This upright carries one guide rail of a press and one pusher wing on a gripper's moving carriage. Measured from its lower end and section centre: a floor plate closes the bottom, a 2 mm cap must end at 519 mm, and the carriage holds the front face from 456 mm upwards. On the front, a rail strip 18 mm wide is centred 6.5 mm inboard; the rail's M4 screws, 5 mm inboard at eight heights from 19 to 439 mm, stand 2.3 mm into the face. On the outer side a wing bracket takes three M6 screws, 14 mm apart about the centre, at 115 and 299 mm. Panels and a box tab join the rear. The press bends the post with 56 N·m, 5 million times a year. Twenty are needed a year.

Bending and flat seats on three sides suit a closed box tube, sawn from S355 and drilled in a jig. The section is 50 x 40 mm with 2 mm walls, and the 50 mm lies in the direction of bending. With a modulus of about 4,700 mm³, 56 N·m gives 12 MPa away from holes and welds.

The 40 mm face has a flat that reaches 16 mm inboard, just enough for the strip's edge at 15.5 mm. The 50 mm side has 42 mm of flat, which takes three fixings with 13 mm heads at 14 mm pitch. No nut can be held inside, so six 9 mm holes receive M6 blind rivet nuts.

Eight 5.5 mm holes in the front wall give room to the tips of the rail's screws. The tube is 517 mm long and leaves 2 mm for its cap.

The part in FreeCAD (millimetres):

```python
"""Near post."""

import FreeCAD as App
import Part
from FreeCAD import Vector

BOTH = (-1, 1)
SKIN = 2
POST_WALL = 2
CLEAR = {3: 3.4, 4: 4.5, 5: 5.5, 6: 6.6, 10: 11}
RIVET_HOLE = 9
BEAM_SIDE = 115
BEAM_LOW = 670
RAIL_PITCH = 60
BLOCK_H = 24
PRESS_RAIL_Z = 347
PRESS_RAIL_SIDE = 100
PRESS_RAIL_HOLES = [(k - 3.5) * RAIL_PITCH for k in range(8)]
SEAT_T = 4
PUSH_RAIL_Z = BEAM_LOW - SEAT_T
PAD_T = 5
CAR_TOP = PUSH_RAIL_Z - BLOCK_H - PAD_T
CAR_TUBE_W = 20
CAR_SIDE = BEAM_SIDE + CAR_TUBE_W / 2
POST_BACK, POST_D, POST_W, POST_LOW = 32, 50, 40, 118
POST_FACE, POST_SIDE, POST_AT = POST_BACK + POST_D, CAR_SIDE - POST_W / 2, POST_BACK + POST_D / 2
BAR = 15
PRESS_RAIL_AT = POST_FACE + SEAT_T
SLIDER_AT = PRESS_RAIL_AT + BLOCK_H
SLIDER_T = 7
SLIDER_FACE = SLIDER_AT + SLIDER_T
WING_PROUD = 3
WING_LOW = 120
WING_H = 410
WING_AT = SLIDER_FACE + WING_PROUD - BAR
WING_MID = WING_LOW + WING_H / 2
BRACKET_OFF = 114
BRACKET_SCREW_H = 22
BRACKET_PITCH = 14
BRACKET_SCREWS = [WING_AT - POST_AT + k * BRACKET_PITCH for k in (-1, 0, 1)]


def rounded_bar(w, h, r, length):
    """A bar along z with its long edges rounded."""
    bar = Part.makeBox(w, h, length, Vector(-w / 2, -h / 2, 0))
    return bar.makeFillet(r, [e for e in bar.Edges if e.BoundBox.ZLength > length / 2])


def tube(w, h, wall, length):
    """A box tube along z."""
    outer = rounded_bar(w, h, 2 * wall, length)
    inner = rounded_bar(w - 2 * wall, h - 2 * wall, wall, length)
    return outer.cut(inner)


def wall_holes(holes):
    """Drills for a list of (point, way in, diameter, depth)."""
    return Part.makeCompound([Part.makeCylinder(d / 2, depth, Vector(*point), Vector(*way)) for point, way, d, depth in holes])


POST = (POST_D, POST_W, POST_WALL, CAR_TOP - SKIN - POST_LOW)
BRACKET_Z = [WING_MID + s * (BRACKET_OFF - BRACKET_SCREW_H) for s in BOTH]


def post_holes(side):
    rail = [((POST_D / 2, side * (PRESS_RAIL_SIDE - POST_SIDE), PRESS_RAIL_Z + z - POST_LOW), (-1, 0, 0), CLEAR[5], 2 * POST_WALL) for z in PRESS_RAIL_HOLES]
    wing = [((WING_AT - back - POST_AT, side * POST_W / 2, z - POST_LOW), (0, -side, 0), RIVET_HOLE, 2 * POST_WALL) for back in BRACKET_SCREWS for z in BRACKET_Z]
    return rail + wing


def make_far_post():
    return tube(*POST).cut(wall_holes(post_holes(1)))


result = make_far_post().mirror(Vector(0, 0, 0), Vector(0, 1, 0))
Part.show(result)
```
